This member closes the top of a substation module's end wall and carries the end of its roof. It spans 2295 mm between two posts, with its underside level; the roof's underside lies 289 mm above that at the ridge end and 189 mm at the eave end, a fall of 2.5 degrees. Measured inward from the wall's outer face, two wall panels, each 1147.5 mm wide, occupy 40 to 140 mm below the member. Their M6 screws come from outside, 40 mm below its underside, at 64 and 1084 mm to each side of mid-span. Snow on the roof puts 0.83 N/mm along the span. It stands outdoors, and 80 are made a year.

Roof, end wall and panel fixing meet here, and one folded piece of 4 mm S235 serves all three. At 80 a year, laser cutting and bending need no tool of their own, and the taper costs nothing extra in the blank.

The web follows the roof's fall, from 289 down to 189 mm. Its upper flange, 160 mm deep, lies under the roof sheet. The lower flange runs inward over the panels and ends in a lip that hangs 80 mm down behind them, with its face at 140 mm. Four M6 holes are tapped in the lip, so no separate bar is needed for the panels' heads.

Snow gives a moment of 0.83 x 2295² / 8 = 546 Nm. Even the web alone sees only about 15 MPa, so the depth is set by the roof line and not by strength.

CAD program (CadQuery, mm):

```python
"""Left gable."""

from math import cos, radians, tan
import cadquery as cq

WIDTH = 2640
EAVE = 2995
PITCH = 2.5
JOINT = 10  # gap between the modules
WALL = 4  # thickness of the sheet
RAIL, BEAM = 140, 180  # from the wall's outer face to the panels' backs; from the underside up to the eave
CORNER_W = 200
SOFFIT = EAVE - BEAM
X_IN = JOINT / 2 + RAIL
BAY_W = WIDTH - CORNER_W - X_IN
END_PANEL = BAY_W / 2
RIBS = 9
RIB_PITCH = END_PANEL / RIBS
SCREW_SPACING = 8 * RIB_PITCH
BAR_H = 80
PANEL_SCREW = 6
FAR = 8000


def pair(apart, middle=0):
    return [middle - apart / 2, middle + apart / 2]


def roof_z(x):
    """Height of the roof's underside at x from the ridge."""
    return EAVE + (WIDTH - x) * tan(radians(PITCH))


def tapered_channel(x0, x1, bottom, flange, t):
    """Folded channel from x0 to x1 from the ridge: web on y = 0, level lower flange, upper one under the roof."""

    def form(inset):
        ends, drop = pair(x1 - x0 + 20 + inset), inset / cos(radians(PITCH))
        tops = [(x, roof_z((x0 + x1) / 2 + x) - bottom - drop) for x in reversed(ends)]
        return (
            cq.Workplane("XZ", origin=(0, inset, 0))
            .polyline([(x, inset) for x in ends] + tops)
            .close()
            .extrude(-flange)
            .faces("<Y")
            .edges("not |Z")
            .fillet(2 * t - inset)
        )

    bay = cq.Workplane("XY").box(x1 - x0, flange, FAR, centered=(True, False, False))
    return form(0).cut(form(t)).intersect(bay)


def make_right_gable():
    """The end wall's panels are screwed to the lip of its lower flange"""
    lip = RAIL + WALL  # the lip's face toward the room
    screws = [x for middle in pair(END_PANEL) for x in pair(SCREW_SPACING, middle)]

    flange_cut = (
        cq.Workplane("XY", origin=(0, RAIL / 2, 0))
        .box(BAY_W, BEAM - RAIL / 2, WALL, centered=(True, False, False))
    )
    folded_lip = (
        cq.Workplane("YZ")
        .moveTo(RAIL / 2, WALL)
        .lineTo(lip - 2 * WALL, WALL)
        .tangentArcPoint((2 * WALL, -2 * WALL))
        .lineTo(lip, -BAR_H)
        .lineTo(RAIL, -BAR_H)
        .lineTo(RAIL, -WALL)
        .tangentArcPoint((-WALL, WALL))
        .lineTo(RAIL / 2, 0)
        .close()
        .extrude(BAY_W / 2, both=True)
    )
    screw_holes = (
        cq.Workplane("XZ")
        .pushPoints([(x, -BAR_H / 2) for x in screws])
        .circle(PANEL_SCREW / 2)
        .extrude(-BEAM)
    )
    return (
        tapered_channel(X_IN, X_IN + BAY_W, SOFFIT, RAIL + 20, WALL)
        .cut(flange_cut)
        .union(folded_lip)
        .cut(screw_holes)
    )


result = make_right_gable().mirror("XZ")
```
